Design the return wheel for a toothed belt, HTD 5M and 9 mm wide, whose driving pulley has 20 teeth (pitch diameter 31.8 mm) and stands 400 mm or more away. The two strands should run about parallel. Distances are from the belt's middle plane. The wall behind is at -9 mm. Two 6900 ball bearings (10 x 22 x 6 mm) sit side by side from -6.5 to +5.5 mm on a fixed journal, with their outer rings turning. The belt loads the wheel with up to 140 N at 120 rpm, reversing often, indoors. The axle does not hold the wheel endways, so it must stay on its bearings by itself. 60 a year.

The load is small for two 6900 bearings, so low inertia and true running matter more. The wheel is turned from 6061 bar, with bearing seat and running face cut in one chucking so that they are concentric, then anodised against belt wear with the seat masked, since the film would close it and overtighten the bearings.

The running face is smooth, 30.7 mm across, the size of the driving pulley's rim. Cutting teeth would add an operation; the price is that the belt's tooth tips run on the face and wear. They also carry the belt about 2.1 mm, a tooth's height, further out than on the pulley, so each strand leans by up to 0.3°, which is still about parallel. Flanges 36 mm across and 1.5 mm thick leave 13 mm between them for the 9 mm belt.

The width is 16 mm, which clears the wall by 1 mm. The 21.99 mm seat is a light press for the outer rings. Behind them a lip with a 19 mm hole stops the rings; in front a 23 x 1.1 mm groove takes a standard circlip. Together they keep the wheel on its bearings.

The part in build123d (millimetres):

```python
"""Small idler."""

import math
from build123d import *

TOP = (0, 0, 1)
HANGING = (Align.CENTER, Align.CENTER, Align.MAX)
CUT = Mode.SUBTRACT
CIRCLIP_GROOVE = (23, 1.1)  # DIN 472 for a 22 bore
BEARING = {"6900": (10, 13.8, 22, 6), "6800": (10, 12.9, 19, 5), "698": (8, 11.5, 19, 6), "7000": (10, 15.6, 26, 8)}  # bore, inner ring, outside, width
TIGHT = 0.01
LEAD_IN = 0.5  # the chamfer at the mouth of a seat
BELT_LAND = 0.57
PULLEY_FLANGE = 1.5
TRAVERSE_TEETH = 30
SMALL_TEETH = 20
TRAVERSE_R, SMALL_R = (teeth * 5 / math.tau for teeth in (TRAVERSE_TEETH, SMALL_TEETH))
IDLER_W = 16
IDLER_SEAT = -6.5
IDLER_TOP = IDLER_SEAT + 2 * BEARING["6900"][3]


def spots(side, level, pattern=((0, 0),), about=(0, 0)):
    """Places on a face that looks to that side; the pattern is in the two other axes, in the order x, y, z."""
    axis = [abs(v) for v in side].index(1)
    points = [[about[0] + u, about[1] + v] for u, v in pattern]
    return [Plane(p[:axis] + [level] + p[axis:], z_dir=side).location for p in points]


def disc(d, z0, z1, mode=Mode.ADD):
    with Locations((0, 0, (z0 + z1) / 2)):
        Cylinder(d / 2, abs(z1 - z0), mode=mode)


def bore(places, d, depth):
    with Locations(*places):
        Cylinder(d / 2, depth, align=HANGING, mode=CUT)


def seat(places, d, depth):
    """A bore that fits something, with its lead-in."""
    bore(places, d, depth)
    with Locations(*places):
        Cone(d / 2, d / 2 + LEAD_IN, LEAD_IN, align=HANGING, mode=CUT)


def outline(plane, corners, radius=0):
    """A polygon, its inside corners rounded for the cutter."""
    points = [Vector(*corner) for corner in corners]
    turns = [(b - a).cross(c - b).Z for a, b, c in zip(points[-1:] + points, points, points[1:] + points[:1])]
    way = sum(a.cross(b).Z for a, b in zip(points, points[1:] + points[:1]))
    inside = [point for point, turn in zip(points, turns) if turn * way < 0]
    with BuildSketch(plane) as sketch:
        Polygon(*(corners if way > 0 else corners[::-1]), align=None)
        if radius and inside:
            fillet([v for v in sketch.vertices() if any((Vector(v) - point).length < 0.01 for point in inside)], radius)
    return sketch.sketch


def spin(*profile):
    """A turned shape about z, from its points (diameter, z)."""
    revolve(outline(Plane.XZ, [(d / 2, z) for d, z in profile]), Axis.Z)


def idler_sizes(radius):
    """Across the running face and across the flanges."""
    return round(2 * (radius - BELT_LAND), 1), round(2 * radius + 4)


radius = SMALL_R

(rim, flange), half, outside = idler_sizes(radius), IDLER_W / 2, BEARING["6900"][2]
with BuildPart() as wheel:
    spin((outside - 3, -half), (flange, -half), (flange, PULLEY_FLANGE - half), (rim, PULLEY_FLANGE - half), (rim, half - PULLEY_FLANGE), (flange, half - PULLEY_FLANGE),
         (flange, half), (outside - 3, half))
    seat(spots(TOP, half), outside - TIGHT, half - IDLER_SEAT)
    disc(CIRCLIP_GROOVE[0], IDLER_TOP, IDLER_TOP + CIRCLIP_GROOVE[1], CUT)

result = wheel.part
```
